A control horn is pushed up through a 4 mm foam flap on an RC aircraft, and something on top must keep it from pulling out again. The horn is ABS; its tab is 6 mm long and 1.4 mm thick and stands 5 mm above the flap. A thin hinge film on the flap has a 3 mm wide notch round the tab and needs holding down on both sides of it. In the worst dive the tab pulls down with about 4 N. The part lies in the airflow, so it should stay under 2 mm high, and the hinge line is 7.5 mm ahead of the tab's middle. We need two per aircraft, 40,000 a year.

With an ABS tab, an ABS plate can be glued to it with the same solvent cement, so no clip or screw is needed. Injection moulding suits 40,000 small identical pieces.

The plate is 11 x 8 mm and 1 mm thick. Less its slot it bears on about 75 mm², so the 4 N pull presses the foam with only 0.05 MPa. Across the 3 mm notch its 8 mm width laps the film by 2.5 mm a side. Its front edge stays 2 mm behind the hinge line, clear of the part that bends.

The slot is 6.5 x 1.9 mm underneath, 0.25 mm larger than the tab all round, and narrows slightly upward. The wide side therefore meets the tab first, and the taper lets the mould's blade draw out. The outer sides lean in by 5 degrees and the corners are rounded to 0.8 mm.

The part in CadQuery (millimetres):

```python
"""Horn retainer."""

import cadquery as cq

PLAY = 0.25  # a side, between two mouldings
HORN_T = 1.4
HORN_TAB = (4.5, 10.5)
RETAINER_L, RETAINER_W, RETAINER_T = 11, 8, 1


def retainer_plate():
    return (
        cq.Workplane("XY")
        .rect(RETAINER_L, RETAINER_W)
        .extrude(RETAINER_T, taper=5)
        .edges("not #Z")
        .fillet(0.8)
    )


def retainer_slot():
    x, y = (HORN_TAB[1] - HORN_TAB[0]) / 2 + PLAY, HORN_T / 2 + PLAY
    return cq.Workplane("XY").rect(2 * x, 2 * y).extrude(RETAINER_T, taper=3)


result = retainer_plate().cut(retainer_slot())
```
